The brush deck of a cleaning robot sometimes rubs along skirting and shelf feet. Give its front a replaceable, clearly visible guard.

Datum: x from the middle, z from the ground with the deck raised, in mm.

- It lies on the deck cover's skirt, which runs from z 43 to 87. Seen from above, the skirt is an arc of about 300 mm radius out to x ±129, then runs straight back at 25 degrees to x ±134, where a corner of 22 mm radius turns it into its sides at x ±147. It leans in by 1.5 degrees toward the top.
- Two 3.5 mm tapping screws come from inside the skirt, at x ±55, z 66.
- It should cover x ±140 and stand at most 30 mm proud. A touch-sensitive edge on the bumper must stay ahead of it.
- Knocks of 60 N, always wet, detergents.
- 1,000 a year.

Polypropylene bears detergents and gives under a knock, and the colour can be in the material, so scratches do not show another one. The long curved shape is one shot in a simple mould.

I make it a channel, open toward the skirt, with 2.5 mm walls. It stands about 15 mm proud and is about 9 mm high. Its upper and lower walls rest on the skirt and pass a knock straight into it. Only the last 5 mm at each end, beyond x ±141, stand free, because the skirt's corner falls away there. A solid bar of that depth would cool slowly and sink.

All faces draft toward the skirt, so the mould opens in one direction, and it parts along the edge that lies on the skirt. Two blocks inside the channel take the screws in 2.6 mm holes with about 2 mm of wall on each side. No screw head shows in front. Near each end the channel rises into a low hump, 9 mm above the bar's middle.

CAD program (CadQuery, mm):

```python
"""Guard bar."""

import math
import cadquery as cq

TAIL = (0, 1, 0)
SIDES = (1, -1)
DRAFT = 1
DECK_Z = 84
DECK_FOOT = 43
DECK_NOSE = ((147, -125), (147, -330, 22), (0, -400, 300), (-147, -330, 22), (-147, -125))
BAR_Z, BAR_H, BAR_OUT, BAR_HALF_X, HUMP_X = 66, 9, 15, 146, 105
BAR_SCREW_X = 55
BAR_END = -330


def tan(degrees):
    return math.tan(math.radians(degrees))


def box(u0, v0, u1, v1, radius=0):
    return [(u0, v0, radius), (u1, v0, radius), (u1, v1, radius), (u0, v1, radius)]


def outline(points, grow=0.0):
    """A closed outline through (u, v) or (u, v, corner radius), its sides moved outward by grow."""
    spots = [cq.Vector(p[0], p[1]) for p in points]
    hand = math.copysign(1, sum(a.cross(b).z for a, b in zip(spots, spots[1:] + spots[:1])))
    corners = []
    for k, p in enumerate(spots):
        a, b = (p - spots[k - 1]).normalized(), (spots[(k + 1) % len(spots)] - p).normalized()
        turn = math.atan2(a.cross(b).z, a.dot(b))
        p = p + cq.Vector(a.y + b.y, -a.x - b.x) * (hand * grow / (1 + a.dot(b)))
        r = points[k][2] if len(points[k]) > 2 else 0
        r = r and max(r + grow * math.copysign(1, hand * turn), 0.5)
        leg = r * math.tan(abs(turn) / 2)
        middle = p + (b - a).normalized() * (r / math.cos(turn / 2) - r) if r else None
        corners.append((p - a * leg, middle, p + b * leg))
    edges = []
    for (start, middle, end), after in zip(corners, corners[1:] + corners[:1]):
        if middle is not None:
            edges.append(cq.Edge.makeThreePointArc(start, middle, end))
        edges.append(cq.Edge.makeLine(end, after[0]))
    return cq.Wire.assembleEdges(edges)


def prism(plane, points, depth, draft=0.0, grow=0.0):
    """The outline drawn out from the plane; with draft it widens as it goes."""
    near = outline(points, grow).moved(plane.location)
    if not draft:
        return cq.Workplane(obj=cq.Solid.extrudeLinear(near, [], plane.zDir * depth))
    far = outline(points, grow + abs(depth) * tan(draft)).moved(plane.location * cq.Location((0, 0, depth)))
    return cq.Workplane(obj=cq.Solid.makeLoft([near, far], True))


def level(z):
    """The horizontal plane at z."""
    return cq.Plane.named("XY", (0, 0, z))


def front(y):
    """The plane at y, seen from the nose: u is x, v is z, and it faces forward."""
    return cq.Plane.named("XZ", (0, y, 0))


def bar_screws():
    """Their seats, on the skirt's inside."""
    _, tip, radius = DECK_NOSE[2]
    centre = tip + radius * math.hypot(1, (DECK_NOSE[1][1] - tip) / DECK_NOSE[1][0])
    r = radius - 2.7 - (BAR_Z - DECK_FOOT + 14) * tan(1.5 * DRAFT)
    return [(s * BAR_SCREW_X, centre - math.sqrt(r ** 2 - (BAR_SCREW_X - 5) ** 2), BAR_Z) for s in SIDES]


def bar_seat():
    """The deck cover's skirt, as the guard bar lies on it."""
    z0, z1 = DECK_FOOT - 12, DECK_Z + 3
    lean = (z1 - z0) * tan(1.5 * DRAFT)
    return prism(level(z1), DECK_NOSE, z0 - z1, 1.5 * DRAFT, 0.35 - lean)


def bow(out):
    """The bar's curve in plan, moved outward from the deck's nose."""
    (x, y, _), tip = DECK_NOSE[1:3]
    end = tip[1] + (y - tip[1]) * 170 / x
    return prism(level(BAR_Z - 30), [(170, -290), (170, end), tip, (-170, end), (-170, -290)], 60, 0, out)


def rail(inset):
    section = box(-BAR_HALF_X, BAR_Z - BAR_H / 2 + 0.3, BAR_HALF_X, BAR_Z + BAR_H / 2 - 0.3, 3)
    return prism(front(-392), section, -85, DRAFT * 0.7, -inset)


def hump(s, inset):
    section = [
        (s * (HUMP_X - 22), BAR_Z - 4),
        (s * (HUMP_X + 22), BAR_Z - 4),
        (s * (HUMP_X + 15), BAR_Z + 9, 3),
        (s * (HUMP_X - 15), BAR_Z + 9, 3),
    ]
    return prism(front(-392), section, -85, DRAFT * 0.6, -inset)


# The yellow bar: a channel, open toward the deck, with a hump near each end.
skin = rail(0).intersect(bow(BAR_OUT))
for s in SIDES:
    skin = skin.union(hump(s, 0).intersect(bow(BAR_OUT - 4)))

stock = cq.Workplane("XZ", origin=(0, BAR_END, BAR_Z)).rect(320, 30).extrude(70)
stock = stock.cut(rail(2.5).intersect(bow(BAR_OUT - 2.5)))
for s in SIDES:
    stock = stock.cut(hump(s, 2.5).intersect(bow(BAR_OUT - 6.5)))

for x, y, z in bar_screws():
    boss = prism(front(-355), box(x - 3.4, BAR_Z - 6, x + 3.4, BAR_Z + 6), 35, DRAFT)
    pilot = cq.Solid.makeCone(1.3, 1.3 + 20 * tan(DRAFT * 0.6), 20, cq.Vector(x, y - 15, z), cq.Vector(*TAIL))
    stock = stock.union(boss).cut(cq.Workplane(obj=pilot))
stock = stock.cut(bar_seat())

# A moulded piece is the stock that lies inside its skin: the cavity forms the one, the core the other.
result = skin.intersect(stock, clean=True)
```
